- Turning plug of a laboratory funnel's outlet valve. It shuts off solvents, acids and alkalis at 5 to 60 °C, without grease.
- Datum: the vertical flow axis, x = 0, with x along the valve's axis.
- Glass seat: taper 1:5, 11 mm across at x = 0, from x = -13.5 (small end) to x = 12. Ports of 4 mm above and below.
- A 2.5 mm thick washer lies on the small end. Its D-shaped hole is 6.1 mm across, with the flat 2.45 mm from the axis, and must turn with the plug.
- An M6 × 1 nut engages from x = -17.6 to -23 and pulls with 40 N. It must be able to draw the plug in as it wears.
- Handle: a bar with a seat 6.8 mm across and 13.5 mm long, and slimmer ends. It crosses the axis at x = 23 and must show the flow's direction.
- 30 N on the bar's end, 17 mm from the axis.
- 125 mL must drain within 2 minutes under some 75 mm of liquid.
- 5,000 a year.

Sealing dry against glass in any solvent points to PTFE, which is turned from rod because it does not flow as a melt. Cone and tail are cut in one chucking, so that they run true.

The cone follows the seat from x = -12 to 12.3. It ends 1.5 mm inside the small end, so the nut can draw it in without the washer landing on it. The 2 mm bore passes about 2.3 mL/s, or a minute for the charge, and stays whole in the 4 mm ports with the plug 1 mm off.

The tail's flat lies 2.4 mm from the axis. It keys the washer and just clears the thread's core.

The head is 13.5 mm across, to suit the bar's seat. Its hole is 6.7 mm, 0.1 mm tight, and parallel to the bore; one milling set-up cuts both, so the bar shows the flow. With 30 N at the bar's end, the hole is pressed with 3.7 MPa, against a yield near 10.

The model, in OpenSCAD:

```openscad
// Plug.

$fn = 96;

COCK_D = 11;
COCK_TAPER = 1 / 5;
BORE_D = 2;
BARREL_X0 = -13.5;
BARREL_X1 = 12;
PLUG_X0 = BARREL_X0 + 1.5;
PLUG_X1 = BARREL_X1 + 0.3;  // the cone ends inside the barrel, so the nut can draw it in
STEM_D = 11.2;
STEM_X = 14;
STEM_BEAD_D = 12.2;
STEM_BEAD_X = 15.7;
STEM_BEAD_W = 0.9;
HEAD_D = 13.5;
HEAD_X0 = 16.7;
HEAD_X1 = 28;
HEAD_CROWN = 0.6;
HEAD_EDGE_R = 0.8;
TAIL_D = 6;
TAIL_X = -23;
TAIL_CHAMFER = 0.6;
FLAT = 2.4;  // from the axis; it keys the washer and leaves the thread's core whole
HANDLE_X = 23;
HANDLE_SEAT_D = 6.8;
PRESS = 0.1;
HANDLE_HOLE_D = HANDLE_SEAT_D - PRESS;
eps = 0.01;

// Radius of the stopcock's taper, x from the bore.
function cock_r(x) = (COCK_D + COCK_TAPER * x) / 2;

function unit(v) = v / norm(v);
function xy(c) = [c.x, c.y];

// The arc of radius r that rounds corner p between its neighbours.
function corner_arc(previous, p, next, r) =
    let (
        back = unit(previous - p),
        ahead = unit(next - p),
        half = acos(back * ahead) / 2,
        inward = unit(back + ahead),
        centre = p + inward * r / sin(half),
        middle = atan2(-inward.y, -inward.x),
        sweep = sign(cross(-back, ahead)) * (180 - 2 * half),
        steps = max(4, ceil(abs(sweep) * $fn / 360))
    )
    [for (i = [0:steps])
        let (a = middle + sweep * (i / steps - 0.5))
        centre + r * [cos(a), sin(a)]];

// A closed outline from its corners: [x, y], or [x, y, radius] where it is rounded.
function outline(corners) =
    let (n = len(corners))
    [for (i = [0:n - 1])
        let (c = corners[i])
        each len(c) == 2
            ? [c]
            : corner_arc(xy(corners[(i + n - 1) % n]), xy(c), xy(corners[(i + 1) % n]), c[2])];

PLUG_TAIL = [
    [TAIL_X, TAIL_D / 2 - TAIL_CHAMFER],
    [TAIL_X + TAIL_CHAMFER, TAIL_D / 2],
    [PLUG_X0, TAIL_D / 2, 0.4],
    [PLUG_X0, cock_r(PLUG_X0), 0.2],
    [PLUG_X1, cock_r(PLUG_X1)]
];
PLUG_STEM = [
    [STEM_X, STEM_D / 2, 1.5],
    [STEM_BEAD_X - STEM_BEAD_W, STEM_D / 2, 0.4],
    [STEM_BEAD_X, STEM_BEAD_D / 2, 0.8],
    [HEAD_X0, STEM_D / 2 - 0.3, 0.3]
];
PLUG_HEAD = [
    [HEAD_X0, HEAD_D / 2, HEAD_EDGE_R],
    [HEAD_X1 - HEAD_CROWN, HEAD_D / 2, HEAD_EDGE_R],
    [HEAD_X1, HEAD_D / 5, 15]
];

module body() {
    profile = outline(concat([[TAIL_X, 0]], PLUG_TAIL, PLUG_STEM, PLUG_HEAD, [[HEAD_X1, 0]]));
    rotate([0, 90, 0])
        rotate_extrude()
            polygon([for (p = profile) [p.y, p.x]]);
}

module plug() {
    difference() {
        body();

        // The handle lies along the bore and shows its direction
        cylinder(h = 2 * HEAD_D, d = BORE_D, center = true);
        translate([HANDLE_X, 0, 0])
            cylinder(h = 2 * HEAD_D, d = HANDLE_HOLE_D, center = true);

        // Flat for the washer
        translate([PLUG_X0, -TAIL_D, FLAT])
            mirror([1, 0, 0])
                cube([PLUG_X0 - TAIL_X + eps, 2 * TAIL_D, TAIL_D]);
    }
}

plug();
```
